This is the bottom half of an arcade controller's case, which stands on a table or lap or rests on two removable clamps; x runs forward from the case's rear edge, y right from its middle, z up from its underside, in mm. It meets the upper shell at z = 27 (34 at the nose), where the outline is 321 wide and the upper wall has a rebate 2.2 high, starting 1.2 in from outside; six 7.3 mm bosses, bored 2.85, end at z = 42 at (50, -112), (30, 0), (30, 114), (160, -112), (160, 0) and (160, 114). Each clamp, at y = ±96, bears under the floor to x = 110 with up to 100 N, has a 10 mm peg, 9 high with 5 degrees of taper, at x = 26, and a 23 mm wide hook at z = 4.1 to 7.1 that reaches x = 115.5; door pivots of 3 mm lie at x = 106 ± 66, y = -144.2, z = 8, for a door in the left wall that is 129 wide and has its foot at z = 4.7. Behind the door is a cable bay, whose inner wall holds the USB cable's strain relief by a neck 6 mm square and 1.8 long, at x = 80, y = -122, z = 21 to 27; 30,000 shells are needed a year.

The shell has many features but takes modest loads, so I mould it in ABS with 2.5 mm walls. A lip 2 mm high and 1.1 thick enters the upper shell's rebate with 0.2 mm of play.

Six pillars rise to the bosses. They are 13 mm across at the foot and cored from below, 9.2 wide there, so they make no thick lumps, and tapping screws pass through a 2.5 mm web at the top.

Over each clamp arm stand two ribs, 12 mm high and 13 mm either side of the arm's middle, which spread its push into the floor. The peg's socket is 10.2 mm wide and flares to 15 at the mouth, so the peg finds its way in. The hook passes over a ledge 4 mm high. The opening above that ledge is formed where core and cavity meet, so the tool needs no slide.

The door's bearings are open at the top: its pivots drop in, and the upper shell closes them.

CAD program (FreeCAD, mm):

```python
"""Lower shell."""

import FreeCAD as App
import Part
from FreeCAD import Vector
from math import radians, tan

DRAFT, FINE_DRAFT, FAR = 1, 0.6, 250
PLAY = 0.2
HEIGHT, SPLIT, BAND, WALL, CORNER = 60, 27, 18.5, 2.5, 0.6
REAR, HALF, NOSE_X, NOSE_Z, TOE_X = -1, 160.5, 208.5, 34, 181.5
SIDE = [(REAR, SPLIT), (0, HEIGHT), (187, HEIGHT), (207, 49.5), (NOSE_X, NOSE_Z), (199.5, BAND), (TOE_X, 0), (8, 0), (0.5, BAND)]
END = [(142, 0), (156, BAND), (HALF, SPLIT), (159.5, HEIGHT)]
SEAM = [(-FAR, SPLIT), (200.3, SPLIT), (204.8, NOSE_Z), (FAR, NOSE_Z)]
LIP_IN, LIP_H, LIP_END = 1.4, 2, 197
COVER_Y = 156.4
CASE_SCREWS, PILLAR_TOP = [(50, -112), (30, 0), (30, 114), (160, -112), (160, 0), (160, 114)], 42
RIB, RIB_H, RIB_X, KEEL_H, KEEL_Y = 1.5, 6, (26, 92, 140), 12, (32, 83, 109)
DOOR_X = 106
DOOR_HALF = 64.5
DOOR_TOP = 49.3
DOOR_GAP = 0.3
SILL = 3.3
HINGE_Y = -144.2
HINGE_Z = 8
HINGE_D = 3
BAY_Y, BAY_HALF, BEARING_Y, BEARING_TOP = -122, DOOR_HALF + 1.4, HINGE_Y + 5, HINGE_Z + HINGE_D / 2 + PLAY
RELIEF_X = 80
NECK = 6
CLAMP_Y = (-96, 96)
ARM_END = 110
PEG_X, PEG_D, PEG_H, PEG_DRAFT, LEAD_IN = 26, 10, 9, 5, 2.5
LEDGE = 4
TOE_HALF = 11.5
POCKET_X = (93, ARM_END + 0.5)
POCKET_H = 10


def both_sides(points):
    return points + [(-u, v) for u, v in reversed(points)]


def prism(plane, points, half, inset=0):
    """An outline on a plane, extruded to both sides."""
    if plane == "XZ":
        corners = [Vector(u, -half, v) for u, v in points]
        direction = Vector(0, 2 * half, 0)
    else:
        corners = [Vector(-half, u, v) for u, v in points]
        direction = Vector(2 * half, 0, 0)
    outline = Part.Face(Part.makePolygon(corners + corners[:1]))
    if inset:
        outline = outline.makeOffset2D(-inset, 2)  # 2: sharp corners
    return outline.extrude(direction)


def block(u, v, w, draft=DRAFT):
    """A rectangle u by v at the level w[0], which narrows by its draft toward w[1]."""
    a, b, h = (u[1] - u[0]) / 2, (v[1] - v[0]) / 2, abs(w[1] - w[0])
    s = h * tan(radians(draft))
    wedge = Part.makeWedge(-a, 0, -b, s - b, s - a, a, h, b, b - s, a - s)
    # a wedge narrows along its y axis
    wedge.Placement = App.Placement(
        Vector(sum(u) / 2, sum(v) / 2, w[0]),
        App.Rotation(Vector(0, 1, 0), Vector(0, 0, w[1] - w[0])),
    )
    return wedge


def pins(places, d, z, draft=DRAFT):
    """Round bosses or holes, d across at z[0], which narrow by their draft toward z[1]."""
    h = z[1] - z[0]
    if draft:
        pin = Part.makeCone(d / 2, d / 2 - h * tan(radians(draft)), h)
    else:
        pin = Part.makeCylinder(d / 2, h)
    return [pin.translated(Vector(x, y, z[0])) for x, y in places]


def around(middle, size):
    return middle - size / 2, middle + size / 2


def hull(inset=0):
    """The faceted body of the case, or what lies a wall further in."""
    body = prism("XZ", SIDE, FAR, inset).common(prism("YZ", both_sides(END), FAR, inset))
    if not inset:
        corners = [
            e for e in body.Edges
            if abs(e.CenterOfMass.y) > COVER_Y and SPLIT + 5 < e.CenterOfMass.z < DOOR_TOP - 1
        ]
        body = body.makeChamfer(CORNER, corners)
    return body


def lip(inset, z, end):
    """The locating lip on the seam, from inset to the inside of the wall."""
    ring = block((REAR + inset, end), (inset - HALF, HALF - inset), z, 0)
    return ring.cut(block((REAR + WALL, FAR), (WALL - HALF, HALF - WALL), z, 0))


def doorway(grow, foot):
    """The door's outline, pushed through the left wall."""
    wide, narrow, top = DOOR_HALF + grow, DOOR_HALF + grow - 0.3, DOOR_TOP + grow
    outline = both_sides([(narrow, foot), (wide, SPLIT), (narrow, top)])
    corners = [Vector(DOOR_X + u, BAY_Y - 5, v) for u, v in outline]
    return Part.Face(Part.makePolygon(corners + corners[:1])).extrude(Vector(0, -FAR, 0))


def bay_walls(z, thick):
    walls = block(around(DOOR_X, 2 * BAY_HALF + thick), around(BAY_Y, thick), z, FINE_DRAFT)
    for side in (-1, 1):
        walls = walls.fuse(
            block(around(DOOR_X + side * BAY_HALF, thick), (-FAR, BAY_Y + thick / 2), z, FINE_DRAFT)
        )
    return walls.removeSplitter()


SOCKETS = [(PEG_X, y) for y in CLAMP_Y]

# ribs and the lower half of the bay walls
inside = (
    bay_walls((1, SPLIT), 2.2)
    .cut(block((-FAR, FAR), (-FAR, BEARING_Y), (SPLIT, BEARING_TOP)))
    .cut(block(around(RELIEF_X, NECK + PLAY), around(BAY_Y, 6), (SPLIT, SPLIT - NECK)))
)
for y in KEEL_Y:  # two deep ribs stand over the arm of each clamp
    for side in (-1, 1):
        inside = inside.fuse(block((-5, FAR), around(side * y, RIB + 0.1), (1, WALL + KEEL_H)))
for x in RIB_X:
    inside = inside.fuse(block(around(x, RIB), (BAY_Y, FAR), (1, WALL + RIB_H)))
inside = inside.common(hull(1.5)).removeSplitter()

shell = (
    hull()
    .cut(prism("XZ", SEAM + [(FAR, FAR), (-FAR, FAR)], FAR))
    .cut(hull(WALL))
    .fuse(lip(LIP_IN, (SPLIT, SPLIT + LIP_H), LIP_END))
    .cut(doorway(DOOR_GAP, SILL))
    .cut(block(around(DOOR_X, 2 * BAY_HALF + 4), (-FAR, BAY_Y), (SPLIT, HEIGHT), 0))
    .fuse(inside)
    .removeSplitter()
)

# screw pillars
shell = (
    shell.fuse(pins(CASE_SCREWS, 13, (1, PILLAR_TOP)))
    .cut(pins(CASE_SCREWS, 9.2, (0, PILLAR_TOP - WALL)))
    .cut(pins(CASE_SCREWS, 3.9, (PILLAR_TOP - WALL, PILLAR_TOP), 0))
    .removeSplitter()
)

# for each clamp, a socket with a flared mouth for its peg, and a hooded pocket with a ledge for its hook
shell = (
    shell.fuse(pins(SOCKETS, PEG_D + 4.6, (1, PEG_H + WALL), PEG_DRAFT))
    .fuse(pins(SOCKETS, PEG_D + 2 * LEAD_IN + 2.6, (WALL, 2 * WALL), 45))
    .cut(pins(SOCKETS, PEG_D + PLAY, (0, PEG_H + 0.5), PEG_DRAFT))
    .cut(pins(SOCKETS, PEG_D + 2 * LEAD_IN, (0, 2 * LEAD_IN), 45))
    .removeSplitter()
)
for y in CLAMP_Y:
    between_keels = around(y, KEEL_Y[2] - KEEL_Y[1])
    shell = (
        shell.fuse(block((RIB_X[1], ARM_END - 1), between_keels, (1, POCKET_H + 2)))
        .fuse(block((ARM_END - 2, ARM_END + 3.5), between_keels, (1, LEDGE)))
        .cut(block(POCKET_X, around(y, 2 * (TOE_HALF + PLAY)), (0, POCKET_H)))
        .removeSplitter()
    )

# open bearings for the door's pivots, which the upper shell's bay walls close
bearing_d = HINGE_D + 0.3
for side in (-1, 1):
    x = DOOR_X + side * BAY_HALF - 2
    seat = Part.makeCylinder(bearing_d / 2, 4, Vector(x, HINGE_Y, HINGE_Z), Vector(1, 0, 0))
    entry = Part.makeBox(4, bearing_d, 4, Vector(x, HINGE_Y - bearing_d / 2, HINGE_Z))
    shell = shell.cut(seat.fuse(entry))

result = shell.removeSplitter()
Part.show(result)
```
